A hospital robot's drive wheel moves up and down on two vertical shafts. This part joins their bushes to the wheel's bearings and gearbox. Datum: wheel axis and gearbox face, outward positive.

- Gearbox: pilot 42 mm, 3 long; four M5 threads, 10 deep, on a 70 mm circle at 45°.
- Axle bearings 20 × 42 × 12 at 4 to 16 and 22 to 34 mm. A 1 mm wave spring sits between pilot and first bearing, a 32 × 5 lip seal outside the second.
- Two linear bushes, 28 mm, 62 mm either side of the axis and 20 mm out. Their 48 × 34 flanges seat 39 mm above the axis; M4 screws on 31 × 22.
- Load: 1,200 N at the wheel, 60 mm out; 22 Nm drive torque.
- Room: wheel hub from 42 mm out; a floor 42 mm below the axis at mid travel, ±10 mm; end walls 200 mm apart.
- Wet floors. 120 a year.

The bores must be true to each other, so I mill the carrier from 6061 bar, 176 × 70 × 40 mm.

One 42.02 mm bore, 34 deep, takes gearbox pilot, spring and both bearings, which keeps axle and gearbox in line. Its end is the outer bearing's shoulder; beyond it a 32 mm bore holds the seal. The wheel's overhang puts 1,200 × 50 / 18 = 3,300 N on the outer bearing, only 6.6 MPa on its seat.

The 40 mm thickness leaves 2 mm to the hub and 6 mm of wall beside each 28 mm bush bore. The length covers both bush flanges with 2 mm to spare. The underside lies 31 mm below the axis, 1 mm clear of the floor at full droop.

Gearbox screws sink 8 mm, so an M5 × 40 gets 8 mm of thread. The price is a thin spot, under 2 mm, below the two lower heads. Bearing and bush bores have 0.5 mm lead-ins.

CAD program (CadQuery, mm):

```python
"""Wheel carrier. Origin on the wheel's axis at the gearbox face; z runs outward, y up."""

from math import cos, radians, sin
import cadquery as cq


def grid(x, y):
    """The four corners of a centred rectangle."""
    return [(x, y), (x, -y), (-x, y), (-x, -y)]


def polar(r, *angles):
    return [(r * cos(radians(a)), r * sin(radians(a))) for a in angles]


WHEEL_D = 150
AXLE_Z = WHEEL_D / 2
CARRIER = (40, 176, 70)
CARRIER_Z = 44
CARRIER_TOP = CARRIER_Z + CARRIER[2]
SHAFT_Y = 62
FLANGE_HOLES = polar(35, 45, 135, 225, 315)  # the gearbox's 60 mm flange: 70 bolt circle, 42 pilot
PILOT = 3
BEARING_D = 42
BEARING_B = 12
BEARING_GAP = 6
SEAL_D = 32
WAVE = (34, 41, 1)  # wave spring as fitted, 3 high when free; it takes up the stack's tolerance
BEARING_SEAT, SEAT_DEPTH, SUNK, SUNK_D = BEARING_D + 0.02, PILOT + WAVE[2] + 2 * BEARING_B + BEARING_GAP, 8, 9
BUSH_D = 28
BUSH_HOLES = grid(15.5, 11)
BUSH_TAP = 12
CLEAR = {3: 3.4, 4: 4.5, 5: 5.5, 6: 6.6, 8: 9, 10: 10.5, 12: 12.5}
PITCH = {3: 0.5, 4: 0.7, 5: 0.8, 6: 1, 8: 1.25, 10: 1.5, 12: 1.75}
LEAD_IN = 0.5


def blind_thread(body, d, places, depth):
    """Tapped holes, with the core drilled three pitches further."""
    return (
        body.pushPoints(places).hole(d, depth)
        .pushPoints(places).hole(d - PITCH[d], depth + 3 * PITCH[d])
    )


def turned(*points):
    """Round piece from its half section (radius, height)."""
    return cq.Workplane("XZ").polyline(points).close().revolve(360, (0, 0), (0, 1))


low, r, c = CARRIER_Z - AXLE_Z, BEARING_SEAT / 2, LEAD_IN
bore = turned(
    (0, 0), (r + c, 0), (r, c), (r, SEAT_DEPTH), (SEAL_D / 2, SEAT_DEPTH),
    (SEAL_D / 2, CARRIER[0] - c), (SEAL_D / 2 + c, CARRIER[0]), (0, CARRIER[0]),
)
carrier = (
    cq.Workplane("XY", origin=(0, low, 0))
    .box(CARRIER[1], CARRIER[2], CARRIER[0], centered=(True, False, False))
    .cut(bore)
    .faces(">Z").workplane(origin=(0, 0, CARRIER[0]))
    .pushPoints(FLANGE_HOLES)
    .cboreHole(CLEAR[5], SUNK_D, SUNK)
    .faces(">Y").workplane(origin=(0, CARRIER_TOP - AXLE_Z, CARRIER[0] / 2))
    .pushPoints([(SHAFT_Y, 0), (-SHAFT_Y, 0)])
    .cskHole(BUSH_D, BUSH_D + 2 * c, 90)
)
bush_taps = [(u + x, y) for u in (SHAFT_Y, -SHAFT_Y) for x, y in BUSH_HOLES]
carrier = blind_thread(carrier, 4, bush_taps, BUSH_TAP)

result = carrier
```
